The back of a benchtop machine's cabinet is closed by this removable panel. It laps over a sheet cover 615.5 mm wide outside and 612.5 inside, whose top is 374.5 above the panel's bottom edge and whose shoulders have a 20 mm radius. Separately made corner strips, 20 mm radius outside, will be welded in at the shoulders. The cover has M4 threads 10 mm in from the panel's outer face: on top at the middle and 285 either side, and on each side at heights 25, 188 and 351. Its walls reach down to the panel's bottom edge; a floor sheet lies 3 above that edge. Seen from behind, a snap-in mains inlet needs a 27.4 × 19.8 opening, 240 left of the middle and 76 up. An M6 earth stud will be welded on inside, 245 left and 46 up. About 150 W of heat must escape, and no finger may enter. Splashes occur. Yearly need: 120.

At 120 a year a press tool has little to pay for it, so I laser-cut 1.5 mm DC01 and fold it into a shallow tray, 620 × 376 mm with laps 16 mm deep.

Inside, the tray is 617 mm wide, which leaves 0.75 mm each side of the cover for bending error and paint. The top lap rests on the cover, so the panel hangs in place while the screws go in. Their nine holes are 5.5 mm for M4, because they lie across bends from one another.

The top and side laps stop where the shoulders begin and leave room for the welded corners. The bottom lap is only 606 mm long, so it passes between the cover's walls, and it lies 1.5 mm clear of the floor sheet.

Heat leaves high up through 28 slots of 80 × 5 mm, about 110 cm² in all. A 5 mm slot stops a finger, but not a splash, and there is mains wiring inside. So a folded hood of the same sheet is welded over the slots, 410 mm wide, 124 mm high and 30 mm deep, closed at the top and sides and ending 20 mm below the lowest slot. Its seams are welded without a gap, because water runs down the panel. From straight behind, only a splash from below that rises at more than 35° could still reach a slot; from 45° to one side, 26° is enough. The hood's mouth, about 116 cm², is no tighter than the slots. The panel is powder coated after the corners, the hood and the earth stud are welded, with the stud masked so that its lug meets bare metal.

CAD program (CadQuery, mm):

```python
"""Rear panel, seen from behind: x runs right, y up from the bench, 24 below the panel's bottom edge, and z outward from its outer face."""

from math import cos, radians, sin
import cadquery as cq

M5_CLEAR = 5.5
CASE_W = 620
CASE_H = 376
SHOULDER_R = 20
CASE_Z = 24  # the panel's bottom edge, above the bench
CASE_TOP = CASE_Z + CASE_H
SHEET = 1.5  # also the inside bend radius
LAP, LAP_SCREW, CORNER_SCREW = 16, 10, 25
BOTTOM_LAP_L = 606  # ends 3.25 short of the cover's walls
TOP_SCREW_X = [side * (CASE_W / 2 - CORNER_SCREW) for side in (-1, 0, 1)]
SIDE_SCREW_Z = [CASE_Z + CORNER_SCREW, CASE_Z + CASE_H / 2, CASE_TOP - CORNER_SCREW]
VENT_W, REAR_VENT_L, REAR_VENT_Z = 5, 80, 290
REAR_VENTS = (100, 14, 4, 7)  # a grid: two pitches, two counts
HOOD_W, HOOD_D = 410, 30
HOOD_Z, HOOD_H = 225.5, 124  # from 20 below the lowest slot to 15 above the highest
MAINS_AT, MAINS_HOLE = (-240, 100), (27.4, 19.8)


def polar(radius, angle):
    return radius * cos(radians(angle)), radius * sin(radians(angle))


def flange_section(plane):
    """A panel's bend and lap: x runs outward from where the bend begins, y toward the panel's face."""
    bend = 2 * SHEET
    outer_x, outer_y = polar(bend, 45)
    inner_x, inner_y = polar(SHEET, 45)
    return (
        cq.Workplane(plane)
        .moveTo(0, 0)
        .threePointArc((outer_x, outer_y - bend), (bend, -bend))
        .lineTo(bend, -LAP)
        .lineTo(SHEET, -LAP)
        .lineTo(SHEET, -bend)
        .threePointArc((inner_x, inner_y - bend), (0, -SHEET))
        .close()
    )


def panel_tray():
    """The face, at z = 0, and its four laps."""
    bend = 2 * SHEET
    side_l = CASE_H - SHOULDER_R - bend
    side_middle = CASE_Z + bend + side_l / 2
    laps = [((CASE_W / 2 - bend, side_middle), 0, side_l), ((bend - CASE_W / 2, side_middle), 180, side_l),
            ((0, CASE_TOP - bend), 90, CASE_W - 2 * SHOULDER_R), ((0, CASE_Z + bend), 270, BOTTOM_LAP_L)]
    tray = (
        cq.Workplane("XY", origin=(0, CASE_Z + CASE_H / 2, 0))
        .rect(CASE_W - 2 * bend, CASE_H - 2 * bend)
        .extrude(-SHEET)
        .edges("|Z and >Y")
        .fillet(SHOULDER_R - bend)
    )
    for middle, outward, length in laps:
        plane = cq.Plane((*middle, 0), (*polar(1, outward), 0), (*polar(1, outward - 90), 0))
        tray = tray.union(flange_section(plane).extrude(length / 2, both=True))

    # wide holes, as the M4 screws lie across bends
    top_holes = (
        cq.Workplane("ZX", origin=(0, CASE_TOP, 0))
        .pushPoints([(-LAP_SCREW, x) for x in TOP_SCREW_X])
        .circle(M5_CLEAR / 2)
        .extrude(-SHEET)
    )
    side_holes = (
        cq.Workplane("YZ", origin=(CASE_W / 2, 0, 0))
        .pushPoints([(z, -LAP_SCREW) for z in SIDE_SCREW_Z])
        .circle(M5_CLEAR / 2)
        .extrude(-CASE_W)
    )
    return tray.cut(top_holes).cut(side_holes)


def hood_block(inset):
    """A block so far inside the hood's top, sides and front, with the three folds rounded."""
    return (
        cq.Workplane("XY", origin=(0, HOOD_Z, 0))
        .box(HOOD_W - 2 * inset, HOOD_H - inset, HOOD_D - inset, centered=(True, False, False))
        .faces(">Z")
        .edges("|Y or >Y")
        .fillet(2 * SHEET - inset)
    )


# mains inlet and vents
mains = cq.Workplane("XY").moveTo(*MAINS_AT).rect(*MAINS_HOLE).extrude(-SHEET)
vents = (
    cq.Workplane("XY", origin=(0, REAR_VENT_Z, 0))
    .rarray(*REAR_VENTS)
    .slot2D(REAR_VENT_L, VENT_W)
    .extrude(-SHEET)
)

# keeps splashes from the vents; open only below
hood = hood_block(0).cut(hood_block(SHEET))

result = panel_tray().cut(mains).cut(vents).union(hood)
```
